- Separates the suction side of a cooling fan from its pressure side, inside a cast motor plate.
- Datum: shaft axis, y up, on the plane of three bosses with M5 threads. These lie on a 166 mm circle, the first at the top.
- The fan turns in front of this plane. Its blades span 88 to 150 mm diameter, and their edges pass 3 mm from it. About 10 L/s must reach them from behind, past a 35 mm hub.
- The casting's inner wall is a rectangle, x = ±83 and y = -99.5 to 104.5, merged with a circle of 96 mm radius. Its lower side is open for the incoming air where |x| is below 48. There the next casting's wall, with its inner face at y = -100, begins 1.5 mm in front of the datum plane.
- Taken up by the casting: |x| below 34 where y is above 97; |x| above 66 where y is above 67 or below -67; |x| above 55 where y is below -89.
- Only slight air pressure; warm, dusty air.
- 3,000 a year.

Air would otherwise circle from the blade tips back to the inlet, so the plate must fill the casting's opening and leave only an eye. The pressure is slight, so a flat sheet is stiff enough on three screws.

I use 5052 aluminium, 1.5 mm thick, which does not rust and leaves 1.5 mm to the blade edges. Laser cutting gives the whole outline with no tool to pay for, and there is nothing to bend.

The eye is 90 mm wide, so its edge lies 1 mm outside the blades' inner edges. Less the hub it leaves 5,400 mm², so 10 L/s passes at about 1.9 m/s.

The outer edge follows the wall and the corner bosses at 0.8 mm. That takes up the casting's tolerance and leaks little. At the air opening below, the gap is 1.3 mm, to the next casting's wall; over 96 mm that makes 125 mm², about 2% of the eye. The three 5.5 mm holes lie at 83 mm radius, so M5 screw heads stay outside the 75 mm sweep of the fan.

The part in OpenSCAD (millimetres):

```openscad
// Fan shroud.

$fn = 256;

CLEAR = 5.5;  // M5
DIE_STOCK = 0.6;
HALF = 86;
BULGE = 99;
WALL = 4;
SUPPORT_BOTTOM = -104;
PLATE_TOP = 108;
SHROUD_T = 1.5;
SHROUD_EYE = 90;
SHROUD_PLAY = 0.8;
SHROUD_CIRCLE = 166;
SHROUD_SCREWS = [for (a = [0, 120, 240]) SHROUD_CIRCLE / 2 * [sin(a), cos(a)]];
PLATE_CORNERS = [[55, 100, -120, -89, 2], [66, 100, -120, -67, 6], [66, 100, 67, 120, 6]];  // bosses of dowels and screws
FINGER_HALF = 30;
FINGER_Y = 101;
eps = 0.01;


module patch(x0, x1, y0, y1, r) {
    offset(r = r)
        offset(delta = -r)
            translate([x0, y0])
                square([x1 - x0, y1 - y0]);
}


module plate_outline(inset) {
    difference() {
        union() {
            patch(inset - HALF - 1, HALF + 1 - inset, SUPPORT_BOTTOM + 0.5 + inset, PLATE_TOP + DIE_STOCK - inset, 2);
            circle(r = BULGE + 1 - inset);
        }
        patch(-FINGER_HALF - inset, FINGER_HALF + inset, FINGER_Y - inset, 130, 3 + inset);
    }
}


// parts the fan's suction side, behind the plate, from its pressure side, in front of it
module shroud() {
    difference() {
        linear_extrude(SHROUD_T)
            plate_outline(WALL + SHROUD_PLAY);
        translate([0, 0, -eps])
            linear_extrude(SHROUD_T + 2 * eps) {
                for (m = [0, 1], c = PLATE_CORNERS)
                    mirror([m, 0])
                        patch(c[0] - SHROUD_PLAY, c[1], c[2] - SHROUD_PLAY, c[3] + SHROUD_PLAY, c[4]);
                circle(d = SHROUD_EYE);
                for (p = SHROUD_SCREWS)
                    translate(p)
                        circle(d = CLEAR);
            }
    }
}

shroud();
```
